We need 20,000 a year of the rear half of an electronic hand pipette's handle, which is wiped with 70% ethanol. From the drive axis at the handle's foot, its joint with the front shell runs upright to 94 mm, then leans back 25°; six screw bosses end 1.1 mm before it, square to the leaning part, at heights 15, 66 and 134 mm, 9.5, 12.5 and 19.9 mm each side, and a 6.4 x 6.5 mm charging socket crosses the joint on top. The chassis has 2.2 mm lugs centred on the joint at 15 and 37 mm, the upper pair with screws of their own 9 mm each side, and pushes the foot up with 50 N, a 31.5 x 38 x 10.5 mm battery leans 25° under its door, centred 30.5 mm behind the axis at 136 mm, its plug within reach of two fingers, and the finger rest slides 4 mm either way from 62 mm.

The push at the foot does not decide this shell: 50 N on its half of the rim, π x 12.9 x 1.8 = 73 mm², is 0.7 MPa. It has to hold many things in place, and at 20,000 a year injection moulding forms all the seats in one shot. PC-ABS is tough enough for a hand tool; its resistance to ethanol is to be tested.

The mould opens square to the leaning part of the joint, which is also the direction of the screws. Bosses, counterbores and battery bay then need no slides.

- The wall is 1.8 mm, with a rebate for the front shell's lip.
- The bay leaves 0.3 mm round the battery. A 24 x 16 mm opening lets two fingers reach the plug.
- The lowest two screw spigots stop 1.1 mm behind the joint and clamp the chassis's lower lugs. The other four reach across to the front bosses. Two bosses with pilot holes, also 1.1 mm behind the joint, take the screws of the upper lugs.
- The finger rest's slot is 3.4 mm wide, and its ends slope 25° to follow the draw.

The part in CadQuery (millimetres):

```python
"""Rear shell. The origin lies on the drive axis, 161 mm below the handle's foot; z runs up and y to the back."""

from math import cos, pi, radians, sin, sqrt, tan
import cadquery as cq

GRIP_FOOT = 161
WALL, LIP, LEAN = 1.8, 1.2, 25
FACE_Y, FACE_Z = -4.5, 274.4  # origin of HEAD, on the front face of the handle's leaning part
HEAD = cq.Plane((0, FACE_Y, FACE_Z), (1, 0, 0), (0, -cos(radians(LEAN)), sin(radians(LEAN))))
SEAM, HEAD_BACK, GRIP_BACK, KNEE_R = 12.1, 30, 16, 40
CROWN = 305  # rows above it close the top
ROWS = [  # height of the seam, half width, (depth, fullness) in front of it and behind it
    (146, 13.7, (15.5, 2.1), (15, 2)), (161, 13.8, (15.8, 2.1), (15, 2)), (176, 14.4, (16.8, 2.1), (15.7, 2.1)), (194, 15.6, (18.4, 2.2), (17.6, 2.2)),
    (211, 17, (20.3, 2.3), (19.2, 2.4)), (227, 17.5, (22, 2.5), (19.6, 2.5)), (241, 17.1, (22.8, 2.6), (19.6, 2.6)), (252, 16.4, (20.5, 2.6), (19.6, 2.6)),
    (261, 16.2, (17, 2.7), (19.6, 2.7)), (269, 17.6, (14.9, 2.9), (19.6, 3)), (277, 20.4, (14.3, 3.1), (19.6, 3.5)), (286, 22.9, (14.2, 3.6), (19.6, 4.2)),
    (297, 24.2, (14.2, 3.8), (19.6, 4.6)), (307, 23.8, (14.2, 3.9), (19.6, 5)), (314, 23.3, (14.2, 3.9), (19.6, 5)), (319, 22.8, (14.1, 3.9), (19.5, 5)),
    (322.3, 21.8, (13.3, 3.8), (19, 5)), (324.2, 19.6, (10.6, 4), (17, 4.6)), (325.2, 16, (7.2, 3.5), (11, 4)), (325.7, 11, (3, 3), (3.4, 3))]
CASE_SCREWS = [(9.5, 176), (12.5, 227), (19.9, 295)]  # x, height on the seam
CHASSIS_SCREW = (9, 198)
PILOT = 1.8
CLEAR = 2.4
BOSS_D = 4.6
BOSS_FACE = 1.1
SCREW_SEAT = 6.4
REST_Z = 223
REST_TRAVEL = 4
REST_PEG = 4.6
SLOT_W = 3.4
NUT_W = 5.5
NUT_H = 2.4
KEY_DEPTH = 3
SWITCH_H = 4.3
BOARD_T, BOARD_FACE, BOARD_TOP = 1.2, KEY_DEPTH + SWITCH_H, 59
SOCKET_PLAY = 0.15
PACK_W = 31.5
PACK_L = 38
PACK_S = 35.2
PACK_PLAY = 0.3
BAY_FLOOR = 17
DOOR_W, DOOR_T, DOOR_FOOT, DOOR_TOP, BAY_WALL = 33.2, 1.5, 8, 57.5, 1.4
CATCH_S, CATCH_DEPTH = 56.3, 20  # keeper of the door's upper hook
LATCH_W = 8
LATCH_T = 1
LATCH_GAP = 2
LATCH_S = DOOR_FOOT - LATCH_GAP - LATCH_T
WELL_W, WELL_L = 24, 16  # room for two fingers at the battery's plug
DC_SOCKET_WIDE = 6.4  # body width
DC_SOCKET_HIGH = 6.5  # height of the front block


def outline(*corners):
    """A closed outline; a corner's third number is its radius."""
    wire = cq.Wire.makePolygon([cq.Vector(c[0], c[1], 0) for c in corners], close=True)
    for x, y, r in (c for c in corners if len(c) == 3):
        place = cq.Vector(x, y, 0)
        corner = min(wire.Vertices(), key=lambda v: (v.Center() - place).Length)
        wire = wire.fillet2D(r, [corner])
    return wire


def across(*corners, width=80):
    """A side view (y, z) drawn out across the handle."""
    side_view = cq.Sketch().face(outline(*corners))
    return cq.Workplane("YZ", origin=(-width / 2, 0, 0)).placeSketch(side_view).extrude(width)


def rounded(wide, long, r):
    return cq.Sketch().rect(wide, long).vertices().fillet(r)


def behind(plane, depth, x=0, y=0):
    """Workplane so far behind a plane, centred on (x, y)."""
    return cq.Workplane(cq.Plane(plane.toWorldCoords((x, y, -depth)), plane.xDir, plane.zDir))


def cone(plane, depth, r1, r2, length):
    """A round drawn backwards, from so far behind a plane."""
    return cq.Workplane(obj=cq.Solid.makeCone(r1, r2, length, plane.toWorldCoords((0, 0, -depth)), plane.zDir * -1))


def rib(work, wide, high, length, taper):
    """A rectangle drawn backwards, growing by the taper."""
    more = 2 * length * tan(radians(taper))
    return work.rect(wide, high).workplane(offset=-length).rect(wide + more, high + more).loft()


def head(x, s, depth):
    return HEAD.toWorldCoords((x, s, -depth))


def on_head(s, depth):
    """(y, z) of a place on the head."""
    return head(0, s, depth).toTuple()[1:]


def knee(y, depth):
    """Height at which a plane of the head meets an upright plane."""
    return on_head(0, depth)[1] + (y - on_head(0, depth)[0]) / tan(radians(LEAN))


def seam_plane(z, x=0):
    """Plane through the seam, parallel to the face."""
    rise = max(z - knee(0, SEAM) + KNEE_R * tan(radians(LEAN / 2)), 0)
    y = KNEE_R - sqrt(KNEE_R**2 - rise**2) if rise < KNEE_R * sin(radians(LEAN)) else (z - knee(0, SEAM)) * tan(radians(LEAN))
    return cq.Plane((x, y, z), HEAD.xDir, HEAD.zDir)


def beside_seam(side, past=0, foot=GRIP_FOOT):
    """All that lies in front of the seam (side 1) or behind it (-1), and so far past it."""
    y, top = side * past, on_head(130, SEAM + side * past)
    return across((y, foot), (y, knee(y, SEAM + y), KNEE_R - y), top, (-120 * side, top[1]), (-120 * side, foot), width=160)


def half_section(z, half, depth, full, past):
    plane = seam_plane(z)
    points = []
    for k in range(13):
        c, s = cos(k * pi / 12), sin(k * pi / 12)
        r = (abs(c) ** full + abs(s) ** full) ** (-1 / full)
        out = (depth + past) * r * s
        points.append(plane.toWorldCoords(((half - 0.025 * out) * r * c, 0, past - out)))
    ends = [plane.xDir * (-0.025 * depth / 4) + plane.zDir * (way * depth / 4) for way in (-1, 1)]
    spline = cq.Edge.makeSpline(points, tangents=ends, parameters=list(range(13)), scale=False)
    return cq.Wire.assembleEdges([spline, cq.Edge.makeLine(points[-1], points[0])])


def hull(inset=0, past=0.6):
    """Rear half of the handle's body, so far under its skin, with the flats at the back."""
    slant = inset / cos(radians(LEAN))
    sections = [half_section(z - inset * (z > CROWN) * cos(radians(LEAN)), half - inset, depth - slant, full, past)
                for z, half, _, (depth, full) in ROWS]
    y = GRIP_BACK - inset
    away = across(on_head(80, HEAD_BACK - inset), (y, knee(y, HEAD_BACK - inset), 12 + inset), (y, GRIP_FOOT), (80, GRIP_FOOT))
    return cq.Workplane(obj=cq.Solid.makeLoft(sections)).cut(away)


def screw_planes(places=CASE_SCREWS):
    return [seam_plane(z, x * side) for x, z in places for side in (-1, 1)]


def socket_hole():
    """Half in each shell, close round the socket's front block."""
    play, foot = SOCKET_PLAY, BOARD_FACE + BOARD_T
    half = [(DC_SOCKET_WIDE / 2 + play - 0.05, foot - play), (DC_SOCKET_WIDE / 2 + play, SEAM), (DC_SOCKET_WIDE / 2 + play - 0.05, foot + DC_SOCKET_HIGH + play)]
    plane = cq.Plane(head(0, BOARD_TOP, 0), HEAD.xDir, HEAD.yDir)
    hole = outline(*[(x * side, depth) for side in (1, -1) for x, depth in half[::side]])
    return cq.Workplane(plane).placeSketch(cq.Sketch().face(hole)).extrude(60)


def door_outline():
    w = DOOR_W / 2
    return outline(*[(x * side, s, 2.5) for side in (1, -1) for x, s in [(w - 4.4, DOOR_FOOT), (w, DOOR_FOOT + 8.5), (w, DOOR_TOP)][::side]])


def bay(grow=0):
    """The battery's pocket, the rebate of its door, and the scoop for a finger tip below the latch."""
    wide, long = PACK_W + 2 * (PACK_PLAY + grow), PACK_L + 2 * (PACK_PLAY + grow)
    more = 20 * tan(radians(0.7))
    pocket = (
        behind(HEAD, BAY_FLOOR - grow, 0, PACK_S)
        .placeSketch(
            rounded(wide, long, 1 + grow),
            rounded(wide + 2 * more, long + 2 * more, 1 + grow + more).moved(cq.Location((0, 0, -20))),
        )
        .loft()
    )
    depth, gap = HEAD_BACK - DOOR_T - grow, 0.15 + grow
    door = behind(HEAD, depth).placeSketch(cq.Sketch().face(door_outline().offset2D(gap)[0])).extrude(-8)
    scoop = behind(HEAD, depth, 0, LATCH_S).placeSketch(rounded(LATCH_W + 4 + 2 * gap, 14 + 2 * gap, 3 + gap)).extrude(-8)
    return pocket.union(door.union(scoop))


def make_rear_shell():
    inside = bay(BAY_WALL)
    # keeper for the door's hook
    inside = inside.union(rib(behind(HEAD, CATCH_DEPTH, 0, CATCH_S + 0.8), 10, BAY_WALL, 8, 0.7))
    for plane in screw_planes():  # each screw's seat, and a web from its spigot to the wall
        more = 2 * 20 * tan(radians(1))
        for depth, wide in ((SCREW_SEAT - 1.5, BOSS_D + 2.2), (2.4, BOSS_D - 1.2)):
            inside = inside.union(
                behind(plane, depth, 3 if plane.origin.x > 0 else -3)
                .slot2D(6 + wide, wide)
                .workplane(offset=-20)
                .slot2D(6 + wide + more, wide + more)
                .loft()
            )
    for plane in screw_planes([CHASSIS_SCREW]):  # bosses for the chassis, each with a web to the wall
        inside = (
            inside.union(cone(plane, BOSS_FACE, BOSS_D / 2, BOSS_D / 2 + 20 * tan(radians(0.6)), 20))
            .union(rib(behind(plane, 2.4, 4 if plane.origin.x > 0 else -4), 8, 1, 20, 0.6))
            .cut(cone(plane, BOSS_FACE, PILOT / 2 + 0.05, PILOT / 2 - 0.15, 18))
        )
    for side in (-1, 1):  # channel for the finger rest's nut
        inside = inside.union(rib(behind(seam_plane(REST_Z + 6, side * 3.5), 9), 1, 14, 12, 0.7))
    inside = inside.cut(cq.Workplane("XY", origin=(0, 0, REST_Z + 2)).box(9, 2 * (GRIP_BACK - WALL - NUT_H), 24))
    inside = inside.intersect(hull(WALL / 2))

    rebate = hull(WALL / 2 - 0.15).intersect(beside_seam(1, LIP + 0.2, GRIP_FOOT - 5))

    shell = hull().intersect(beside_seam(-1)).cut(hull(WALL, 0.8)).cut(rebate).union(inside)
    for places, reach in ((CASE_SCREWS[:1], -BOSS_FACE), (CASE_SCREWS[1:], BOSS_FACE)):  # spigots reach to the chassis's lugs, or across the seam
        length = SCREW_SEAT + reach - 0.9
        for plane in screw_planes(places):
            shell = shell.union(cone(plane, -reach, BOSS_D / 2 - 0.2, BOSS_D / 2 - 0.2 + length * tan(radians(1)), length))
    for plane in screw_planes():  # counterbores and clearance holes
        shell = shell.cut(cone(plane, SCREW_SEAT, BOSS_D / 2, BOSS_D / 2 + 22 * tan(radians(1)), 22))
        shell = shell.cut(cone(plane, -7, CLEAR / 2 + 0.2, CLEAR / 2, 14))
    shell = shell.cut(bay())
    # openings for the hook, the plug and the latch
    for s, wide, long, r in ((CATCH_S - 6, 22, 6, 0.2), (DOOR_FOOT + 1, WELL_W, WELL_L, 3), (LATCH_S - 0.15, LATCH_W + 0.6, 8, 0.3)):
        shell = shell.cut(behind(HEAD, SEAM, 0, s + long / 2).placeSketch(rounded(wide, long, r)).extrude(-20))
    shell = shell.cut(socket_hole())
    low, high, rise = REST_Z - REST_TRAVEL - NUT_W / 2 - 0.15 - REST_PEG, REST_Z + REST_TRAVEL + 1.5, tan(radians(LEAN))
    y0, y1 = GRIP_BACK - WALL, GRIP_BACK
    return shell.cut(across((y0 - 1, low + rise), (y1 + 1, low - (WALL + 1) * rise), (y1 + 1, high - rise), (y0 - 1, high + (WALL + 1) * rise), width=SLOT_W))


result = make_rear_shell()
```
